Two body skins, each only 0.7 mm thick, meet edge to edge along the curved leading edge of an aircraft, and on the left side something must join them from the centre line (Y −290) out to a rib at X −227 (about Y −27). It passes a keel at X −40 and a web at X −105, both 1.5 mm plywood that may be notched, and the rib offers a slot at Y −21.7 to −17.3 on the parting plane. A 4 mm air-speed tube lies on the centre line 7 mm above that plane, from Y −350 to −270, and is shared with the right-hand joint; the loads are air pressure and handling, and 30 are made a year.

Edge to edge the skins offer 0.7 mm of glue width, which won't hold. I put a band behind the seam that gives each skin a land of 8 mm. The band is 0.8 mm thick and follows the inside of both skins with 0.2 mm for glue. It curves in every direction, so I sinter it in PA12 and leave it bare for bonding.

A thin band would flop during assembly. A flange 5.2 mm deep and 0.9 mm thick runs along its back on the parting plane, stiffens it, and drops into notches in the keel and web. A 4 mm wide tab enters the rib's slot. The strip is thus held in place before either skin goes on.

At the centre line a small block carries half of a 4.2 mm bore. With the right-hand strip it closes round the air-speed tube.

CAD program (CadQuery, mm):

```python
"""Left seam strip. It has the brief's origin, but is turned 10 degrees about Z, clockwise seen from above."""

import math
import cadquery as cq

SKIN = 0.8  # thickness of the band
CROWN = 1.5 * math.sqrt(3)  # makes an airfoil's crest its stated height
LEAN = 0.07  # draft at the leading edge
BODY_ROWS = [(0, -290, 470, 128, 65), (30, -280, 448, 124, 64), (60, -253, 398, 111, 60), (90, -212, 343, 91, 53), (120, -164, 296, 67, 43), (150, -117, 259, 49, 34),
             (180, -75, 232, 37, 28), (210, -41, 214, 29, 24), (241, -17, 204, 22, 19), (272, -5, 200, 17, 15), (302, 0, 198, 15, 13)]
SHELL = 0.7
FLANGE = 5
PITOT_Y = -350
PITOT_Z = 7
PITOT_D = 4
PITOT_L = 80
STRIP_LAP, STRIP_FLANGE, STRIP_TAB = 8, (6, 0.9), (-21.5, 4)  # seam strip: land on each shell; depth of its flange from the band's outer face, and thickness; y and size of its tab in the root rib
RIB_X = 227


def block(x0, x1, y0, y1, z0, z1):
    return cq.Workplane("XY").box(x1 - x0, y1 - y0, z1 - z0, centered=False).translate((x0, y0, z0))


def steps(a, b, count):
    return [a + (b - a) * k / count for k in range(count + 1)]


def solve(f, a, b):
    """Where f, which is negative at a and positive at b, is zero."""
    for _ in range(36):
        a, b = ((a + b) / 2, b) if f((a + b) / 2) < 0 else (a, (a + b) / 2)
    return (a + b) / 2


def faired(rows, symmetric=False):
    """A cubic spline through rows, as a function of their first column."""
    rows = [(-r[0], *r[1:]) for r in rows[:0:-1]] * symmetric + list(rows)
    s, bend = [r[0] for r in rows], [[0.0] * len(r) for r in rows]
    for _ in range(40):
        for k in range(1, len(rows) - 1):
            p, q = s[k] - s[k - 1], s[k + 1] - s[k]
            bend[k] = [(6 * ((c - b) / q - (b - a) / p) - p * u - q * v) / (2 * (p + q)) for a, b, c, u, v in zip(*rows[k - 1:k + 2], bend[k - 1], bend[k + 1])]

    def row(x):
        k = min(max(sum(v <= x for v in s) - 1, 0), len(s) - 2)
        h = s[k + 1] - s[k]
        t = (x - s[k]) / h
        return [a + (b - a) * t - h * h * t * (1 - t) * ((2 - t) * u + (1 + t) * v) / 6 for a, b, u, v in zip(rows[k], rows[k + 1], bend[k], bend[k + 1])][1:]
    return row


body_row = faired(BODY_ROWS, True)


def airfoil(s, side, t, inset):
    """The point t (0 at the leading edge, 1 at the trailing edge) of the upper (1) or lower (-1) skin, inset square to it: y and distance from the chord."""
    def point(s, t):
        front, rear, up, down = body_row(s)
        rear -= FLANGE
        high = CROWN * (up if side > 0 else down)
        return complex(front + (rear - front) * t * t + LEAN * high * t * (1 - t) ** 2, high * t * (1 - t * t) + SHELL * t * t)
    p = point(s, t)
    along, out = point(s, t + 1e-5) - p, point(s + 0.5, t) - point(s - 0.5, t)
    inward = -1j * along / abs(along)
    p += inward * inset * math.hypot(1, (out * inward.conjugate()).real)
    return p.real, p.imag


STRIP = -10  # the seam strip is drawn as it stands in the printer


def pitot_bore():
    return cq.Workplane("XZ", origin=(0, PITOT_Y, PITOT_Z)).circle((PITOT_D + 0.2) / 2).extrude(-PITOT_L)


FIT = SHELL + 0.2  # from the outside of the skins to the band's outer face


def waterline(x, depth, side):
    """The y of the front edge of a level plate, at this distance from the parting plane."""
    t = solve(lambda t: airfoil(abs(x), side, t, FIT)[1] - depth, 0, 0.57)
    return airfoil(abs(x), side, t, FIT)[0]


def strip_front(x, z, behind=0.0):
    """The y of the seam strip's outer face, or of a face this far behind it."""
    def front(x, z):
        return max(waterline(x, abs(z), side) for side in (1, -1) if side * z >= 0)
    if not behind:
        return front(x, z)
    return front(x, z) + behind * math.hypot(1, front(x + 0.5, z) - front(x - 0.5, z), front(x, z + 0.5) - front(x, z - 0.5))


def strip_section(x):
    """The outline of the band and its flange at x."""
    deep, thick = STRIP_FLANGE

    def face(a, b, behind=0.0):
        return [(strip_front(x, z, behind), z) for z in steps(a, b, 2)]

    rear = strip_front(x, 0, deep)
    upper = face(STRIP_LAP, thick / 2, SKIN)
    lower = face(-thick / 2, -STRIP_LAP, SKIN)
    return (
        cq.Workplane("YZ", origin=(x, 0, 0))
        .spline(face(-STRIP_LAP, 0), parameters=[0, 1, 2])
        .spline(face(0, STRIP_LAP), parameters=[0, 1, 2])
        .lineTo(*upper[0])
        .spline(upper, parameters=[0, 1, 2])
        .lineTo(rear, thick / 2)
        .lineTo(rear, -thick / 2)
        .lineTo(*lower[0])
        .spline(lower, parameters=[0, 1, 2])
        .close()
        .val()
    )


def make_right_seam_strip():
    """A band inside the leading edge, on which both shells lap. Its flange lies in notches of keel and side web, its tab in the root rib; the two halves meet round the pitot tube."""
    thick, (tab_y, tab) = STRIP_FLANGE[1], STRIP_TAB
    wires = [strip_section(x) for x in steps(0.1, RIB_X - 0.2, 24)]
    top = PITOT_Z + PITOT_D / 2 + 1.2
    return (
        cq.Workplane(obj=cq.Solid.makeLoft(wires))
        .union(block(RIB_X - tab, RIB_X + tab, tab_y, tab_y + tab, -thick, thick))
        .union(block(0.1, PITOT_D / 2 + 1.2, strip_front(PITOT_D, top), PITOT_Y + PITOT_L - 5, -thick, top))
        .cut(pitot_bore())
        .rotate((0, 0, 0), (0, 0, 1), -STRIP)
    )


result = make_right_seam_strip().mirror("YZ")
```
